Two shafts meet end to end inside a tube in a robot's forearm, and must turn as one without play.

- Both shaft ends: 15 mm, ground, in line, each with a 5 × 5 × 20 square-ended key set 3 mm deep and open to the end.
- The shafts end 0.6 mm apart. Each has 22.7 mm free for the joint.
- The tube round them has a 34 mm bore and turns at another speed.
- Torque 24.5 N·m at peak, reversing; up to 1900 rpm.
- No screws that could work loose: the joint can't be reached once the arm is built.
- 400 a year.

A reversing drive would hammer a loose key, and a clamp would need screws. So the joint is a plain sleeve, shrunk on both shafts, with the keys as a second hold.

The bore is ground to 14.98 mm, 0.02 under the shafts. With an outside of 26 mm that gives about 93 MPa of pressure. At a friction of 0.1 each end then holds some 70 N·m, a little less for the keyway, against 24.5. The keys alone would bear 82 MPa.

It is 46 mm long: 22.7 on each shaft, and the 0.6 between them. One keyway is broached right through, which also lines up the two keys. It leaves about 3 mm of wall, and 42CrMo4 stands the shrink stress there. The tube clears the sleeve by 4 mm all round. The piece is turned, broached, then ground in the bore.

CAD program (CadQuery, mm):

```python
"""Shaft coupling. It lies along z, which is counted from the wrist's centre; the shafts meet at z = 190."""

import cadquery as cq

LEAD = 0.5  # lead-in chamfer
GRIP = 0.02  # interference of the shrink fit, off the bore
HUB_D = 26
KEYS = {14: (5, 5, 3), 15: (5, 5, 3), 20: (6, 6, 3.5), 24: (8, 7, 4), 35: (10, 8, 5)}  # DIN 6885: shaft: width, height, depth in the shaft

SHAFT_D = 15
COUPLING_Z = (167, 213)


def keyway_top(shaft):
    _, height, depth = KEYS[shaft]
    return shaft / 2 - depth + height + 0.3


def keyway(shaft, z0, z1):
    return (
        cq.Workplane("XY", origin=(0, 0, z0))
        .box(keyway_top(shaft), KEYS[shaft][0], z1 - z0, centered=(False, True, False))
    )


result = (
    cq.Workplane("XY", origin=(0, 0, COUPLING_Z[0]))
    .circle(HUB_D / 2)
    .circle((SHAFT_D - GRIP) / 2)
    .extrude(COUPLING_Z[1] - COUPLING_Z[0])
    .edges("%CIRCLE")
    .chamfer(LEAD)
    .cut(keyway(SHAFT_D, *COUPLING_Z))
)
```
